- Four a year, two in each gripper. The part fills the space under a steel finger lever and keeps the finger from tilting on its pins.
- Datum: the first pin's axis; x toward the second pin; z 0 on the plates from which both pins rise.
- Pins: 6 in diameter, at x 0 and 75.
- Steel lever: underside at z 21.75, M3 threads at x 26 and 52. It carries the closing force.
- A gear, 33 in diameter, is fixed under the lever round the first pin, from z 13.75 to 21.75.
- The twin crank's first pin stands 30 mm to one side. On the other side a parallel link, 9 wide, comes as near as 24.8 mm, centre to centre.
- Load: half of a 5 kg object, 125 mm from the first pin and along z: 3 N m.
- Sand.

The lever alone would rock on its pins, since it only grips their upper ends. This body reaches down to within 0.25 mm of the plates and catches the tilt there. Over some 20 mm of height 3 N m make 150 N, which nylon stands on a 6 mm pin.

PA12 powder printing gives the round cut-out and the screws' recesses without a tool, and PA12 runs dry on steel.

The body is 21.5 mm high. Round the first pin its top 8.5 mm are cut away to a diameter of 34.5 mm, which leaves 0.75 mm round the gear and 0.5 mm under it. Were the cut-out only as deep as the gear is thick, 8 mm, one printed 0.2 mm too shallow would rest on the gear, hold the body off the lever and take most of the 0.25 mm over the plate. The boss below is 24 mm in diameter, so two twins pass with 6 mm between them. The far boss is 20 mm. The bar between is 14 mm wide, and 20 in the middle.

The pin holes are 6.3 mm. The lever locates the finger, and the body touches only when it tilts.

Two M3 × 20 screws enter from below, heads sunk 6 mm, and end in the lever.

The part in CadQuery (millimetres):

```python
"""Crank body; z = 0 is its underside, 0.25 above the plates."""

import cadquery as cq

CLEAR = {2.5: 2.9, 3: 3.4, 4: 4.5, 5: 5.5, 6: 6.6, 8: 9, 10: 11}  # clearance holes
GEAR_MODULE = 1.5
CRANK_TEETH = 20
GEAR_T = 8
CRANK_L = 75
CRANK_T = 5
CRANK_SINK = 6
LINK_Z = -14
LID_Z = 13
LINK_PLAY = 0.25
CRANK_H = LID_Z - LINK_Z - 2 * LINK_PLAY
CRANK_SCREWS = [(26, 0), (52, 0)]


def make_crank_body():
    height = CRANK_H - CRANK_T
    arm = (
        cq.Workplane("XY")
        .polyline([(0, -7), (20, -7), (38, -10), (58, -7), (CRANK_L, -7), (CRANK_L, 7), (58, 7), (38, 10), (20, 7), (0, 7)])
        .close()
        .extrude(height)
    )
    arm = arm.edges("|Z").filter(lambda e: round(e.Center().x) in (20, 58)).fillet(8)
    arm = arm.edges("|Z").filter(lambda e: round(e.Center().x) == 38).fillet(12)

    body = (
        cq.Workplane("XY")
        .circle(24 / 2)
        .extrude(height)
        .union(cq.Workplane("XY").center(CRANK_L, 0).circle(20 / 2).extrude(height))
        .union(arm)
    )
    body = body.faces("<Z").workplane(origin=(0, 0, 0)).pushPoints([(0, 0), (CRANK_L, 0)]).hole(6.3)
    # clear under the gear, so that the body seats on the lever
    body = (
        body.faces(">Z")
        .workplane(origin=(0, 0, 0))
        .circle(GEAR_MODULE * (CRANK_TEETH + 3) / 2)
        .cutBlind(-(GEAR_T + 0.5))
    )
    return (
        body.faces("<Z")
        .workplane(origin=(0, 0, 0))
        .pushPoints(CRANK_SCREWS)
        .cboreHole(CLEAR[3], 6.2, CRANK_SINK)
    )


result = make_crank_body()
```
